- One of four posts that hold a circuit board over a transformer.
- Datum: the inner face of the steel base, on the post's axis.
- Board underside at 65 mm.
- Foot: an M5 x 10 screw comes up through the 1.2 mm base.
- Head: an M4 x 10 screw comes down through a 0.9 mm lock washer and the 2 mm board.
- A folded flange stands 6.8 mm from the axis.
- The fitter has hand tools and must stop the post turning while driving the screws.
- One post also earths the board's circuit to the base.
- Board and components: up to 0.5 kg, with 5 g shocks in any direction, so about 6 N a post.
- Dry air, up to 50 °C where it enters the case.
- 800 a year.

The post must conduct, take two threads and be held by a spanner. Hexagonal brass bar does all three. C360 cuts cleanly, so each post is sawn, faced to 65 mm, drilled and tapped at both ends, then nickel plated.

Stock of 8 mm across flats leaves 1.5 mm of wall round the M5 thread. Its corners reach 4.6 mm from the axis, clear of the flange at 6.8.

The M5 screw enters 8.8 mm and the M4 screw 7.1 mm. Both threads are 11 mm deep, so neither screw bottoms before it clamps. The drilled holes go to 14 mm, which gives the tap room to run out.

In a shock, 6 N at 65 mm gives 390 N·mm at the foot. The hexagon less its M5 hole has a section modulus of about 47 mm³, so the stress is some 8 MPa, which is slight for brass.

The part in CadQuery (millimetres):

```python
"""Pillar."""

import math

import cadquery as cq

PILLAR_AF, PILLAR_LENGTH, PILLAR_THREAD, PILLAR_DRILL = 8, 65, 11, 14
PILLAR_ENDS = {"foot": (5, 0.8), "head": (4, 0.7)}

p = cq.Workplane("XY").polygon(6, PILLAR_AF / math.cos(math.pi / 6)).extrude(PILLAR_LENGTH)
for end, (d, pitch) in zip(("<Z", ">Z"), PILLAR_ENDS.values()):
    p = p.faces(end).workplane().cboreHole(d - pitch, d, PILLAR_THREAD, PILLAR_DRILL)

result = p
```
